A rover's smart camera has to tilt by hand and then stay put. Please design the piece that joins the camera to its hanger.

Datum is the tilt axis, which runs across the rover. The hanger has two legs with M3 clearance holes on that axis; their outer faces are 48 apart, and they reach 5 forward of the axis and rise to 18 above it. The camera's flat back stands 9 forward of the axis. It has two M3 inserts level with the axis, 10 to each side of the middle. The camera's foot is 4 below the axis, and its rear screen, which must stay visible, begins 7.5 above it. The camera is 52 wide and weighs 33 g.

The rover works indoors and gets knocked by pupils. Two are needed each year.

A shallow U fits round the hanger: its web lies on the camera's back, and its legs sit outside the hanger's. Inside it measures 48, the hanger's own width, so screws through the two eyes pinch the legs together and friction holds the tilt. The load is tiny, about 0.3 N at less than 25 mm.

The sheet is 5052, 1.5 mm thick, laser-cut, bent twice and anodised black. It makes the U 51 wide, just inside the camera's 52.

The web is 10 high. That reaches 5 above the axis and leaves 2.5 below the screen. Its inner face lies 7.5 from the axis, but the inside bends, where the hanger's legs run, begin at 6, so the legs pass with 1 to spare while the camera is level. Tilted up, the bends start to rub on the legs' front edges at about 10 degrees, by a few hundredths, and the camera's back meets the top of the hanger's front edge at about 13 degrees; downward the hanger leaves it free. The legs end in eyes of 5 mm radius round 3.4 holes, which lets the yoke turn without a corner sweeping round.

The part in build123d (millimetres):

```python
"""Camera yoke. The outside of its web lies on z = 0; the tilt axis runs along y at z = 9, and z points to the rover's rear."""

from functools import cache
from build123d import *

M3_FREE = 3.4
DECK_T = 1.5
CAMERA_X = 135
HINGE_X = 126
HANGER_W = 48
YOKE_H = 10
YOKE_SCREW = 10
UPRIGHT = (Align.CENTER, Align.MIN)


def u_section(width, height, t):
    """A U standing on its web, bent at an inside radius of one thickness."""
    with BuildSketch() as section:
        RectangleRounded(width, 2 * height, 2 * t, align=UPRIGHT)
        with Locations((0, t)):
            RectangleRounded(width - 2 * t, 2 * height, t, align=UPRIGHT, mode=Mode.SUBTRACT)
        Rectangle(width, height, align=UPRIGHT, mode=Mode.INTERSECT)
    return section.sketch


def tongue(width, length, radius):
    """A tab that stands on the x axis, its two far corners rounded."""
    with BuildSketch() as tab:
        if 2 * radius < width:
            Rectangle(width, length, align=UPRIGHT)
            fillet(tab.vertices().group_by(Axis.Y)[-1], radius)
        else:
            with BuildLine():
                side = Polyline((-radius, length - radius), (-radius, 0), (radius, 0), (radius, length - radius))
                ThreePointArc(side @ 1, (0, length), side @ 0)
            make_face()
    return tab.sketch


def camera_bracket(width, breadth, reach, eye_x, holes):
    """A U whose legs end in eyes; z is the way its legs point."""
    with BuildPart() as bracket:
        extrude(Plane.YZ * u_section(width, reach + YOKE_H / 2, DECK_T), amount=breadth / 2, both=True)
        extrude(Plane.XZ * tongue(breadth, reach + YOKE_H / 2, YOKE_H / 2), amount=width, both=True, mode=Mode.INTERSECT)
        with Locations(*holes):
            Hole(M3_FREE / 2)
        with Locations(Plane.XZ * Pos(eye_x, reach)):
            Cylinder(M3_FREE / 2, 2 * width, mode=Mode.SUBTRACT)
    return bracket.part


@cache
def make_camera_yoke():
    return camera_bracket(HANGER_W + 2 * DECK_T, YOKE_H, CAMERA_X - HINGE_X, 0, [(0, YOKE_SCREW), (0, -YOKE_SCREW)])


result = make_camera_yoke()
```
